On a robot motor's hollow shaft, 35 mm across, this hub carries a slipping clutch that passes 4.1 Nm to a brake wheel; heights count from the housing's deck, through which the shaft passes in a 41 mm hole to end at 7 mm, with a bearing's inner ring at -1.5 mm and two 2.05 mm cross holes at 4.7 mm. The clutch stack starts at 2.7 mm: friction washers of 46.6 x 54.6 mm on both sides of a wheel with a 46.2 mm bore, then at 5.8 mm a pressure plate with two round tabs that must turn with the hub, and a wave spring that ends at 9.5 mm under a cap with a 38 mm spigot and four M2 screws on a 42 mm circle. It turns at 2,000 rpm, must come off for service, and 8,000 a year are needed.

The hub is a sleeve with a flange, so it is turned, in free-cutting steel because it needs many small threads.

A nose 37.6 mm across passes through the deck's hole and stands on the bearing's inner ring, which sets the height. The flange is 2 mm thick and 54.6 mm across, as wide as the friction washers it backs. The 46 mm sleeve centres the stack.

Two M3 dog-point screws stand in the shaft's holes. At 17.5 mm radius, 4.1 Nm makes 117 N on each 2 mm dog, or 37 MPa in shear. They undo for service, and the 5.5 mm wall lets them lie below the surface, so the wheel can slip over them.

Two grooves 3.2 mm across and 4.5 mm long take the pressure plate's tabs, and reach past it so that it can follow wear. The top is bored to 38 mm for the cap's spigot, and the 4 mm rim left round it has the M2 threads.

The part in CadQuery (millimetres):

```python
"""Large brake hub."""

import cadquery as cq

BEARING_LIP = 1.5
HUB_FOOT, HUB_FLANGE, DOG_HEIGHT, SHAFT_END, HUB_TOP, CLUTCH_CAP_TOP = 0.7, 2.7, 4.7, 7, 9.5, 12.5  # above the deck
FLUTE_D = 3.175
FLUTE_LENGTH = 4.5
SET_SCREW = (3, 6)
CLUTCH_SCREW = (2, 8)
LINING_WIDTH = 4
CHAMFER = 0.3

journal_r = 35 / 2
spigot_r, sleeve_r = journal_r + 1.5, journal_r + 5.5
hub_r = sleeve_r + 0.3 + LINING_WIDTH

PITCH = {2: 0.4}
DRILL_POINT = 0.18  # of the diameter, at 140 degrees

bore, nose, front, floor = journal_r + 0.01, journal_r + 1.3, -BEARING_LIP, SHAFT_END
hub = (
    cq.Workplane("XZ")
    .polyline([
        (bore, front + CHAMFER), (bore + CHAMFER, front),
        (nose, front), (nose, HUB_FOOT),
        (hub_r - CHAMFER, HUB_FOOT), (hub_r, HUB_FOOT + CHAMFER),
        (hub_r, HUB_FLANGE), (sleeve_r, HUB_FLANGE),
        (sleeve_r, HUB_TOP - CHAMFER), (sleeve_r - CHAMFER, HUB_TOP),
        (spigot_r + CHAMFER, HUB_TOP), (spigot_r, HUB_TOP - CHAMFER),
        (spigot_r, floor), (bore, floor),
    ])
    .close()
    .revolve(360, (0, 0, 0), (0, 1, 0))
)

# The grooves in the hub, which drive the clutch plate by its tabs.
flutes = (
    cq.Workplane("XY", origin=(0, 0, HUB_TOP))
    .polarArray(sleeve_r, 45, 360, 2)
    .circle(FLUTE_D / 2)
    .extrude(-FLUTE_LENGTH)
)

# The set screws stand opposite each other, at 135 and 315 degrees.
set_screw_holes = (
    cq.Workplane(cq.Plane(origin=(0, 0, DOG_HEIGHT), xDir=(0, 0, 1), normal=(-1, 1, 0)))
    .circle(SET_SCREW[0] / 2)
    .extrude(sleeve_r + 0.1, both=True)
)

# Threads for the clutch cap's screws, each over its drilled pilot hole.
d, pitch = CLUTCH_SCREW[0], PITCH[CLUTCH_SCREW[0]]
depth = CLUTCH_SCREW[1] - (CLUTCH_CAP_TOP - HUB_TOP) + 2 * pitch
pilot, deep = d - pitch, depth + 2 * pitch
thread = (
    cq.Workplane("XZ")
    .polyline([
        (0, 0.1), (d / 2, 0.1), (d / 2, -depth), (pilot / 2, -depth),
        (pilot / 2, -deep), (0, -deep - DRILL_POINT * pilot),
    ])
    .close()
    .revolve(360, (0, 0, 0), (0, 1, 0))
    .val()
)
hub_threads = (
    cq.Workplane("XY", origin=(0, 0, HUB_TOP))
    .polarArray((spigot_r + sleeve_r) / 2, 0, 360, 4)
    .eachpoint(lambda place: thread.moved(place), useLocalCoordinates=True)
)

result = hub.cut(flutes).cut(set_screw_holes).cut(hub_threads)
```
